- Closes the top of a frame post in a cleaning robot, holds down the deck above it, and holds the outer drum's upper edge.
- Post: square steel tube, 20 mm with 2 mm wall and 3 mm corners, upright. It can be cut to suit.
- Datum: post axis at the deck's underside.
- Deck: 4 mm thick, with one M6 screw from above on the post axis.
- Drum: its inner wall has a radius of 231 mm and passes 59 mm outward from the post axis. One M4 screw comes in from outside, 25 mm below datum.
- Load: 330 N of pull on the M6 screw when someone pushes the mast on the deck; a few newtons from the drum.
- Dry indoor use.
- 48 a year.

One piece can do all three jobs: a cap with an arm that reaches the drum and turns down. I cut it from 6 mm S235 and bend it once, since it is to be welded to a steel tube.

The 6 mm gives the deck's M6 screw six turns of thread, far more than 330 N needs. The cap is a 34 mm disc. The tube's rounded corners reach 12.9 mm from the axis, so at least 4 mm of ledge is left all round for the weld.

The arm is 20 mm wide, and its outer face stands 58.1 mm from the post axis. Its flat end lies inside a curved wall, so the corners come closest, with 0.7 mm of play. The drum can slide down past it and is then drawn on by its screw. The M4 hole is tapped in the turned-down end.

The model, in build123d:

```python
"""Post head. Shuts a post, takes the shoulder deck's screw, and reaches out to the drum.

z = 0 is the cap's underside, on the post's end; the datum, the deck's underside, is at z = 6. The arm points to -y.
"""

import math
from build123d import *

BODY_R = 235
DRUM_T = 4
INNER_R = BODY_R - DRUM_T
TOP_SCREW_Z = 803
TAB_W = 20
TAB_PLAY = 0.7
POST_HEAD_T = 6
POST_R = 172
DECK_T = 4
SHOULDER_Z = 832
ROOF_Z = SHOULDER_Z - DECK_T
POST_TOP = ROOF_Z - POST_HEAD_T


def around(bearing, z, r=BODY_R):
    """A place on an upright cylinder: z points outward, y up."""
    return Pos(0, 0, z) * Rot(0, 0, bearing) * Pos(0, -r, 0) * Rot(90, 0, 0)


def drill(d, places, deep):
    """Holes that reach so far to both sides of each place."""
    with Locations(*places):
        Cylinder(d / 2, 2 * deep, mode=Mode.SUBTRACT)


def bent(points, t, r=None):
    """The section of a sheet, bent at each corner of its middle line, with the inside radius r."""
    r = r or t
    line = [Vector(u, v) for u, v in points]
    left = [Vector(0, 0, 1).cross((b - a).normalized()) * t / 2 for a, b in zip(line, line[1:])]
    shifts = [left[0], *((a + b) / (1 + a.normalized().dot(b.normalized())) for a, b in zip(left, left[1:])), left[-1]]
    face = Face(Wire.make_polygon([p + s for p, s in zip(line, shifts)] + [p - s for p, s in zip(line, shifts)][::-1]))
    for p, s, a, b in zip(line[1:], shifts[1:], left, left[1:]):
        inward = 1 if a.cross(b).Z > 0 else -1
        for corner, radius in ((p + s * inward, r), (p - s * inward, r + t)):
            face = face.fillet_2d(radius, [face.vertices().sort_by_distance(corner)[0]])
    return face


def tab_reach(wall_r, play=TAB_PLAY):
    """The outer face of a flat tab whose corners have that play in a round wall."""
    return math.sqrt((wall_r - play) ** 2 - (TAB_W / 2) ** 2)


reach, t = tab_reach(INNER_R) - POST_R, POST_HEAD_T
with BuildPart() as head:
    with BuildSketch():
        Circle(17)
    extrude(amount=t)
    extrude(Plane.YZ * bent([(0, t / 2), (-reach + t / 2, t / 2), (-reach + t / 2, TOP_SCREW_Z - POST_TOP - 12)], t), TAB_W / 2, both=True)
    drill(6, [(0, 0, 0)], 2 * t)
    drill(4, [around(0, TOP_SCREW_Z - POST_TOP, reach)], t + 1)

result = head.part
```
